Inside a folding toy flap, a panel has to cover the hinge, carry a wheel and stop the hinge at both ends of its 90° swing. Coordinates start at the toy's lower left corner in its middle plane. The flap offers seats at Z 5.3 with 1.2 mm pegs at X 28.4, Y 51.6 and X 4, Y 39.3; its inner walls stand at X 1.3 and Y 53.7, and its lower edge at Y 36.65. The hinge's housing is a seat at Z 5.3 too, X 6.2 to 23.2 and up to Y 43.4, round the link's window. A stay, X 30.4 to 31.8, comes down to Y 49.6, and a peg socket 4 mm across stands at X 3.5, Y 52.7. The hinge link, X 10.15 to 18.85, turns about Y 38.9, Z 7: its end reaches 3 mm from the pin, its underside lies at Z 5.3 when shut, and the back of its end is 0.7 from the pin's centre. The wheel, 18 mm across, turns about X 14, Y 41.6 between Z 0.2 and 4; its hollow back is 15.4 across and starts at Z 2.5. The wheel's rivet has a 3 mm shoulder, to seat at Z 1.9, and a 2 mm tail. A finger may push the wheel with 15 N.

Wheel and link want the same place, since the axle stands only 2.7 above the hinge pin. I put a closed hood over the link's end: 11.6 wide, with its corners inside a 14.6 circle about the axle so that it fits the wheel's 15.4 hollow, and starting at Z 2.75, 0.25 behind the wheel's web. The axle boss, 4.2 across, stands on this hood, so its whole root is carried.

Below the hood's hollow a bar is left, 1.4 wide. Its back at Z 5.3 meets the link's underside at one end of the swing, and its edge, 0.7 from the pin's centre, meets the link's end at the other. The hollow has a radius of 3.2 and leaves the link 0.2.

The panel is moulded in ABS and cemented over the flap's pegs. Its plate is 1 mm thick, but the hood is solid 2.55 thick above the hollow, where the wheel hides a sink mark. The mudguard, 3 deep, is cored from behind, and the core runs on along the arch to X 9.4: a plain three-cornered core would leave a solid lump about 2.8 across near X 8, Y 50.7, where a sink mark would show. The walls round the core are about 1 mm; past its tip, where the arch closes in, a spot 1.8 across stays solid, and a fainter mark may show there. The sides lean 1° to leave the mould, which takes at most 0.05 off the panel; only the link's hollow and the bores, at most 1.75 deep, stay straight. The boss has a 2.05 hole for the rivet's tail and a 3.4 well behind it for the rolled end. A mudguard follows the tyre at 0.5; the planks are decoration.

CAD program (build123d, mm):

```python
"""Front panel. Covers the fender's hinge, and carries the mudguard and the axle."""

import math
from build123d import *

HEIGHT = 55
HALF = 9
SEAM_Y = 36.5
BORDER_RISE = 0.3
WALL = 1.3
RIB = 1
DRAFT = 1  # degrees; the sides narrow from the panel's back to its front
SLOPE = math.tan(math.radians(DRAFT))
PLAY, SEAT = 0.15, 0.05  # beside a moving piece, and beside a cemented one
LEAD_IN = 0.3
FIELD_Z = HALF - BORDER_RISE
FENDER_FOOT = SEAM_Y + PLAY
PIN_Z = 7
LINK_PITCH = 4.8
FENDER_LINK_X = (10, 19)
LINK_FACE = FIELD_Z - PIN_Z  # from the pin to the link's face, and to its underside
LINK_NOSE = 3
LINK_END_PLAY = 0.2
NOSE_BACK = 0.7
LUG_Z = PIN_Z - LINK_FACE
FENDER_PIN_Y = SEAM_Y + LINK_PITCH / 2
NOSE_ROOM = LINK_NOSE + LINK_END_PLAY
PEG_BOSS_D = 4  # the socket that a peg enters
FENDER_PEGS = [(3.5, 52.7), (46.7, 52.7)]
STAY_X, STAY_Y = (30.5, 31.7), 49.6
PANEL_Z, GUARD_Z, GUARD_END_X, GUARD_FOOT_Y = 4.3, 2.3, 25.5, 43
PANEL_PEGS = [(28.4, 51.6), (4, 39.3)]
PANEL_PEG_D = 1.2
GUARD_CORE_Y, GUARD_CORE_ANGLES = 45.5, (131, 123, 116)  # the mudguard is cored from behind, along its arch
PLANK_X, PLANK_Y, PLANK_PITCH, PLANKS, SCORE, SCORE_DEPTH = (23.6, 29.8), 41, 1.7, 6, 0.5, 0.2
AXLE = (14, 41.6)
WHEEL_D = 18
AXLE_BOSS_D, AXLE_BOSS_Z = 4.2, 1.9
HOOD_D, HOOD_Z, HOOD_TOP_Y = 14.6, 2.75, 44.6  # a closed hood over the link's end carries the whole root of the boss
WHEEL_PIN_D = 2
CLINCH_Z = 3.65
CLINCH_WELL_D = 3.4
RELIEF = 0.3
SIDE = Plane.YZ  # sketches in (Y, Z), at a height X


def rect(x0, x1, y0, y1):
    return [(x0, y0), (x1, y0), (x1, y1), (x0, y1)]


def polar(centre, radius, angle):
    return (centre[0] + radius * math.cos(math.radians(angle)), centre[1] + radius * math.sin(math.radians(angle)))


def sketch(points, height=0, plane=Plane.XY, radius=0):
    """An anticlockwise outline at a height over the plane, its corners rounded to the radius."""
    face = Face(Wire.make_polygon([plane.from_local_coords((*point, height)) for point in points]))
    return face.fillet_2d(radius, face.vertices()) if radius else face


def disc(centre, d, height=0, plane=Plane.XY):
    return Face(Wire.make_circle(d / 2, Plane(plane.from_local_coords((*centre, height)), plane.x_dir, plane.z_dir)))


def inset(points, by):
    """An anticlockwise outline with every edge moved inward."""
    moved = []
    for before, corner, after in zip(points[-1:] + points, points, points[1:] + points[:1]):
        a, b = (Vector(corner) - Vector(before)).normalized(), (Vector(after) - Vector(corner)).normalized()
        reach = by / (1 + a.dot(b))
        moved.append((corner[0] - (a.Y + b.Y) * reach, corner[1] + (a.X + b.X) * reach))
    return moved


def drafted(points, start, end):
    """The two sections of a block or pocket that narrows by the draft from start to end."""
    return [sketch(points, start), sketch(inset(points, abs(end - start) * SLOPE), end)]


def drafted_disc(centre, d, start, end):
    return [disc(centre, d, start), disc(centre, d - 2 * abs(end - start) * SLOPE, end)]


def lead_in(centre, d, height, way, plane=Plane.XY, size=LEAD_IN):
    """The sections of the chamfer at the mouth of a hole that runs the given way."""
    return [disc(centre, d + 2 * size, height, plane), disc(centre, d, height + way * size, plane)]


def nose_room():
    """What the fender link's end sweeps in the wheel panel; the bar beside it stops the link both ways."""
    beyond_bar = sketch(rect(FENDER_PIN_Y - NOSE_BACK, HEIGHT, 0, PIN_Z), FENDER_LINK_X[0], SIDE)
    with BuildPart() as room:
        extrude(disc((FENDER_PIN_Y, PIN_Z), 2 * NOSE_ROOM, FENDER_LINK_X[0], SIDE) & beyond_bar, FENDER_LINK_X[1] - FENDER_LINK_X[0])
    return room.part


def hood():
    """The block over the link's end; a circle about the axle keeps its corners inside the wheel's hollow."""
    sides = rect(FENDER_LINK_X[0] - WALL, FENDER_LINK_X[1] + WALL, FENDER_FOOT + PLAY, HOOD_TOP_Y)
    with BuildPart() as block:
        loft(drafted(sides, LUG_Z, HOOD_Z), ruled=True)
        loft(drafted_disc(AXLE, HOOD_D, LUG_Z, HOOD_Z), mode=Mode.INTERSECT)
    return block.part


sub = Mode.SUBTRACT
left, top, foot = WALL + PLAY + SEAT, HEIGHT - WALL - PLAY - SEAT, FENDER_FOOT + PLAY
arch_r = WHEEL_D / 2 + RIB / 2
arch_top = AXLE[1] + arch_r
outline = [(left, foot), (STAY_X[1], foot), (STAY_X[1], STAY_Y - PLAY), (STAY_X[0] - RELIEF, STAY_Y - PLAY), (STAY_X[0] - RELIEF, top), (left, top)]
reach = math.dist(AXLE, (left, GUARD_FOOT_Y))
touch = math.degrees(math.atan2(GUARD_FOOT_Y - AXLE[1], left - AXLE[0]) - math.acos(arch_r / reach))
guard = []  # the mudguard's sections at the panel's back and at its own face, with the draft between them
for height in (LUG_Z, GUARD_Z):
    lean = (LUG_Z - height) * SLOPE
    radius, side, end, lid = arch_r + lean, left + lean, GUARD_END_X - lean, top - lean
    start, crown = polar(AXLE, radius, touch), (AXLE[0], AXLE[1] + radius)
    side_foot = start[1] - (side - start[0]) / math.tan(math.radians(touch))
    with BuildSketch(Plane.XY.offset(height)) as section:
        with BuildLine():
            ThreePointArc(start, polar(AXLE, radius, (touch + 90) / 2), crown)
            Polyline(crown, (end, crown[1]), (end, lid), (side, lid), (side, side_foot), start)
        make_face()
    guard.append(section.sketch.face())
with BuildPart() as panel:
    loft(drafted(outline, LUG_Z, PANEL_Z), ruled=True)
    loft(guard, ruled=True)
    # The slot over the mudguard, the hollow behind it, and the notch for the fender's peg socket
    notch_x, notch_y = FENDER_PEGS[0][0] + PEG_BOSS_D / 2 + PLAY, FENDER_PEGS[0][1] - PEG_BOSS_D / 2 - PLAY
    loft(drafted(rect(FENDER_PEGS[0][0], GUARD_END_X - RIB, arch_top + RIB, HEIGHT), 0, PANEL_Z), ruled=True, mode=sub)
    along_arch = [polar(AXLE, arch_r + RIB, angle) for angle in GUARD_CORE_ANGLES]
    round_notch = [polar((notch_x, notch_y), RIB, angle) for angle in (0, -45, -90)]
    coring = [(left + RIB, GUARD_CORE_Y), *along_arch, (notch_x + RIB, arch_top), *round_notch, (left + RIB, notch_y - RIB)]
    loft(drafted(coring, LUG_Z, GUARD_Z + RIB), ruled=True, mode=sub)
    loft(drafted(inset(rect(0, notch_x, notch_y, HEIGHT), -LUG_Z * SLOPE), 0, HALF), ruled=True, mode=sub)
    # Hood over the link's end, axle boss, and the well for the rivet's clinch
    add(hood())
    loft(drafted_disc(AXLE, AXLE_BOSS_D, HOOD_Z, AXLE_BOSS_Z))
    add(nose_room(), mode=sub)
    extrude(disc(AXLE, WHEEL_PIN_D + SEAT), HALF, mode=sub)
    extrude(disc(AXLE, CLINCH_WELL_D, CLINCH_Z), HALF, mode=sub)
    loft(lead_in(AXLE, WHEEL_PIN_D + SEAT, AXLE_BOSS_Z, 1, size=2 * SEAT), mode=sub)
    for place in PANEL_PEGS:
        extrude(disc(place, PANEL_PEG_D + 2 * SEAT), HALF, mode=sub)
    # Planks
    for k in range(PLANKS):
        y = PLANK_Y + k * PLANK_PITCH
        extrude(sketch([(y, PANEL_Z), (y + SCORE, PANEL_Z), (y + SCORE / 2, PANEL_Z + SCORE_DEPTH)], PLANK_X[0], SIDE), PLANK_X[1] - PLANK_X[0], mode=sub)

result = panel.part
```
